- Job: foot plate of a hose reel that is bolted to a floor, wall, ceiling or truck. It carries two upright posts.
- Datum: centre of the mounting pattern, x along the reel, y across it.
- Mounting: four M12 bolts at x = ±101.6, y = ±88.9 mm. The installer lifts the reel onto them, often alone.
- Near post: its foot rests on y = -37 to -66, x = ±76 mm, and never comes off.
- Far post: its foot rests on y = +37 to +66, x = ±76 mm, and must come off for service, over two M8 studs at x = ±50, y = 55 mm.
- Loads: 35 kg in any attitude, and a 300 N pull across the reel, 488 mm above the mounting face.
- Environment: oil mist, water splashes, knocks.
- Quantity: 2,000 a year.

The side pull tips the plate with 300 x 0.488 = 146 N m. Over bolts 177.8 mm apart that is about 820 N on one pair.

I use 6 mm S355, laser cut. It takes the welds of the fixed foot and the two studs, and is powder coated afterwards with the stud threads masked.

The outline is 228.6 x 203.2 mm, which leaves 6.35 mm of metal between each round hole and the edges. All four openings are 12.7 mm wide, for M12 with room for the coat.

Two are round holes. The other two are slots open to the end edge, so the installer can set two bolts loosely, slide the plate under their heads, and only then fit the remaining pair. The middle stays plain, as both feet need a flat seat.

The part in OpenSCAD (millimetres):

```openscad
// Base.

$fn = 96;

PLATE = 6;
BASE_L = 228.6;
BASE_W = 203.2;
// 8 x 7 in pattern for M12 or 7/16 in bolts
MOUNT_L = 203.2;
MOUNT_W = 177.8;
MOUNT_D = 12.7;
CORNER_R = 2;

module slot(length, d) {
    hull()
        for (side = [1, -1])
            translate([side * (length - d) / 2, 0])
                circle(d = d);
}

linear_extrude(PLATE)
    difference() {
        offset(r = CORNER_R)
            square([BASE_L - 2 * CORNER_R, BASE_W - 2 * CORNER_R], center = true);

        for (side = [1, -1]) {
            translate([MOUNT_L / 2, side * MOUNT_W / 2])
                circle(d = MOUNT_D);
            translate([-BASE_L / 2, side * MOUNT_W / 2])
                slot(BASE_L - MOUNT_L + MOUNT_D, MOUNT_D);
        }
    }
```
